Design the lower link of a camera cart's wheel suspension. It carries the wheel's load to the shock absorber.

Datum: the inner pivot axis, with the arm level.
- Outer pivot: 83 mm outboard and parallel.
- Both pivots use flanged dry bushes, 14 mm outside and 9 mm long over a 1 mm flange. They run on sleeves fixed to bodies 73.6 mm wide. The bush flanges' faces must be 78 mm apart.
- Each body fills 11 mm around its pivot.
- Shock eye: 49 mm outboard, 27.5 mm up. It is 24 mm wide with its spacers, on an 8 mm bolt.
- Swing: 3° below level to 23° above.
- Worst load: 2.5 kN upward and 1 kN outward at the outer pivot, 3.3 kN down the shock.
- The wheel also kicks fore and aft.
- Rain and grit. 300 a year.

Both pivots straddle a 73.6 mm body, so the arm is an H: two legs, 10 mm thick and 80 mm apart inside, with a cross bar. A 1 mm bush flange on each leg leaves the 78 mm asked for. The bar makes the legs one stiff piece against fore-and-aft kicks.

The bar fills the space from 17 to 64 mm and is 20 mm high, which leaves 6 mm to the inner body. Beyond it the two legs carry 2.5 kN × 19 mm. Their section modulus is 2 × 10 × 20² / 6 = 1,333 mm³, so the stress is 36 MPa, low for 6061-T6.

The shock's fork stands on the bar, with two 8 mm walls 24 mm apart. It is milled in one with the arm, so no screwed joint lies between the two. The H is cut from below and the fork from above. The bush seats are reamed to 14 mm from each side. The bushes go in from between the legs. A sharp edge there would shave the bush and hold its flange off the leg, so the 78 mm would not be kept. The four inner mouths therefore have a chamfer of 1.5 mm × 45°, which leads the bush in and clears the radius under its flange. A back-chamfering cutter reaches them through the seats.

CAD program (CadQuery, mm):

```python
"""Lower arm. The wishbone with a fork for the shock's lower eye."""

import math
import cadquery as cq

LEAD = 0.5  # usual lead-in of a seat or thread
EDGE = 1  # chamfer on plates and arms

LOWER_L = 83
LOWER_BAR = (17, 64)
ARM_HALF, ARM_H, LEG_T, ARM_CORNER = 50, 20, 10, 4.5
BUSH_D = 14
BUSH_LEAD = 1.5  # chamfer of a seat's inner mouth, where the bush goes in; it clears the radius under the flange
SHOCK_FOOT = (49, 27.5)
FORK_GAP, FORK_T, FORK_R, FORK_BASE = 24, 8, 11, (31, 15)
FORK_HOLE_D = 8.1


def tangent(point, centre, radius, side):
    """Where a line from the point touches the circle."""
    u, v = point[0] - centre[0], point[1] - centre[1]
    angle = math.atan2(v, u) + side * math.acos(radius / math.hypot(u, v))
    return centre[0] + radius * math.cos(angle), centre[1] + radius * math.sin(angle)


def wishbone(length, bar):
    """Two legs and a cross bar. Origin on the inner pivot, X toward the wheel."""
    gap, end = ARM_HALF - LEG_T, ARM_H
    part = (
        cq.Workplane("XZ")
        .center(length / 2, 0)
        .slot2D(length + ARM_H, ARM_H)
        .extrude(ARM_HALF, both=True)
        .faces("<Y or >Y")
        .edges()
        .chamfer(EDGE)
    )
    for near, far, inner in ((bar[0], -end, ">X"), (bar[1], length + end, "<X")):
        pocket = (
            cq.Workplane("XY")
            .box(abs(far - near), 2 * gap, 2 * ARM_H)
            .edges("|Z")
            .edges(inner)
            .fillet(ARM_CORNER)
            .translate(((near + far) / 2, 0, 0))
        )
        part = part.cut(pocket)

    bores = (
        cq.Workplane("XZ")
        .pushPoints([(0, 0), (length, 0)])
        .circle(BUSH_D / 2)
        .extrude(ARM_HALF, both=True)
    )
    return (
        part.cut(bores)
        .faces("<Y or >Y")
        .edges(cq.selectors.RadiusNthSelector(0))
        .chamfer(LEAD)
        .faces("|Y exc (<Y or >Y)")
        .edges(cq.selectors.RadiusNthSelector(0))
        .chamfer(BUSH_LEAD)
    )


heel, toe = FORK_BASE, (LOWER_BAR[1], FORK_BASE[1])
fork = (
    cq.Workplane("XZ", origin=(0, -FORK_GAP / 2, 0))
    .moveTo(heel[0], 0)
    .lineTo(toe[0], 0)
    .lineTo(*toe)
    .lineTo(*tangent(toe, SHOCK_FOOT, FORK_R, 1))
    .threePointArc((SHOCK_FOOT[0], SHOCK_FOOT[1] + FORK_R), tangent(heel, SHOCK_FOOT, FORK_R, -1))
    .lineTo(*heel)
    .close()
    .moveTo(*SHOCK_FOOT)
    .circle(FORK_HOLE_D / 2)
    .extrude(FORK_T)
    .faces("<Y")
    .edges(cq.selectors.RadiusNthSelector(0))
    .chamfer(LEAD)
)

result = wishbone(LOWER_L, LOWER_BAR).union(fork).union(fork.mirror("XZ"))
```
